Inside each wheel hub of a model tank, something must keep the two ball bearings apart.

The hub is 18 mm long with a 9 mm bore. A flanged bearing, 5 x 9 x 3 mm, is pressed into each end; its 0.6 mm flange stays outside. The inner rings measure 7.2 mm outside and the outer rings begin at 7.3 mm. A fixed 5 mm axle passes through and clamps both inner rings with about 750 N, while the hub and outer rings turn. None of that clamping force may go through the balls, so the bearings must stop on your part before their flanges touch the hub.

Dust, no water. 48,000 a year.

The length matters most. With both flanges touching the hub, the inner faces would be 18 − 2 × 2.4 = 13.2 mm apart. I make the spacer 13.4 mm, so each flange stops 0.1 mm short and the axle's pull runs only through inner rings and spacer.

It is a plain sleeve, turned from 6061-T6 bar. The bore is 5.1 mm, which slips over the axle. The outside is 7.5 mm, stiff enough to handle and well clear of the hub's bore.

At that diameter the ends would rub on the turning outer rings, so a 0.6 mm chamfer brings each end face down to 6.3 mm. That leaves 10.7 mm² of contact, and 750 N puts 70 MPa on it, about a quarter of the alloy's yield strength.

The model, in CadQuery:

```python
"""Hub spacer. Lies between a wheel's inner rings; its chamfers clear the outer ones."""

import cadquery as cq

hub_half = 9
wheel_bearing = (5, 9, 3, 10.2, 0.6)  # MF95, 168 N static: 162 N in the idler of a jammed track
hub_bearing_z = hub_half + 0.1  # the bearings are pressed up to their spacer, so that the axle's pull passes no ball
spacer_d, spacer_bore, spacer_length = 7.5, 5.1, 2 * (hub_bearing_z + wheel_bearing[4] - wheel_bearing[2])

spacer = (
    cq.Workplane("XY")
    .circle(spacer_d / 2)
    .extrude(spacer_length)
    .edges("%CIRCLE")
    .chamfer(0.6)
    .faces(">Z")
    .workplane()
    .hole(spacer_bore)
)

result = spacer
```
